A drone's tail plugs onto the ends of two carbon booms. Each boom needs an end fitting, 120 a year, for the tail to slide on and lock to.

Datum: the mouth of the tail's socket once it is fitted, z aft on the boom's axis. The boom's end face lies at z -0.2. The boom is 20 mm outside and 18 mm inside over its last 30 mm; the fitting is bonded there. The tail's socket is 20.1 mm in bore and 70 mm deep. An M3 screw crosses the socket at z 48, with its axis 10.1 mm from the boom's axis, and must keep the tail from pulling off.

While it is being joined, the tail turns by 25° about the boom. A round connector, 14.9 mm across and 14 mm long, sits in the fitting's aft end, and its three-core lead runs forward into the boom.

The launch bends the fitting with 6 N·m. It is taken apart after every trip, in dust and rain.

A cross hole for the lock screw would cut into the lead's path and fix the fitting's angle in the boom. I turn a groove right round instead. The screw lies across it and stops the tail from sliding off, while the tail can still swing by 25°. The fitting can be bonded in at any angle.

The groove is 3.6 mm wide and 17 mm across its floor. With a 15 mm bore for connector and lead, 1 mm of wall is left there, the weakest section. At 6 N·m it sees 6,000/190 = 32 MPa, which is easy for 6061-T6.

The stub is 17.8 mm by 30 mm, which leaves 0.1 mm of glue all round, and a shoulder stops it at the boom's end. The sliding length is 19.8 mm by 70 mm, loose enough by 0.3 mm to go together with some dust on it. The outer edges of both ends are broken by 0.4 mm. So are the bore's ends, where a sharp edge would chafe the lead. Sharp rims on the groove would scrape the tail's socket, so they are broken by 0.2 mm. The lock screw still reaches 1.1 mm below them.

The model, in CadQuery:

```python
"""Boom ferrule."""

import cadquery as cq

EDGE_BREAK = 0.4
BOOM_D = (23.9, 20)
BOOM_WALL = 1
SOCKET_D = 27
FERRULE_D, FERRULE_L, FERRULE_STUB, FERRULE_BORE = 19.8, 70, 30, 15
GROOVE_W = 3.6
FERRULE_GROOVE = (17, 48)
RIM_BREAK = 0.2  # the groove's rims slide in the tail's socket

STUB_FIT_D = BOOM_D[1] - 2 * BOOM_WALL - 0.2


def grooved_sleeve(skin, groove):
    """The groove runs all round, so the sleeve is bonded into the boom at any angle, and nothing crosses the lead's bore."""
    d, z = groove
    bore, start, end = FERRULE_BORE / 2, skin[0][1], skin[-1][1]
    # the bore's ends are broken for the lead
    sleeve = (
        cq.Workplane("XZ")
        .polyline([(bore, start + EDGE_BREAK), (bore + EDGE_BREAK, start), *skin, (bore + EDGE_BREAK, end), (bore, end - EDGE_BREAK)])
        .close()
        .revolve(360, (0, 0), (0, 1))
    )
    ring = cq.Workplane("XY", origin=(0, 0, z - GROOVE_W / 2)).circle(SOCKET_D / 2).circle(d / 2).extrude(GROOVE_W)
    return (
        sleeve.cut(ring)
        .edges("%CIRCLE")
        .filter(lambda e: e.radius() > d / 2 + RIM_BREAK and abs(e.Center().z - z) < GROOVE_W)
        .chamfer(RIM_BREAK)
    )


FERRULE_SKIN = [(STUB_FIT_D / 2 - EDGE_BREAK, -FERRULE_STUB), (STUB_FIT_D / 2, EDGE_BREAK - FERRULE_STUB), (STUB_FIT_D / 2, -0.2), (FERRULE_D / 2, -0.2),
                (FERRULE_D / 2, FERRULE_L - EDGE_BREAK), (FERRULE_D / 2 - EDGE_BREAK, FERRULE_L)]

result = grooved_sleeve(FERRULE_SKIN, FERRULE_GROOVE)
```
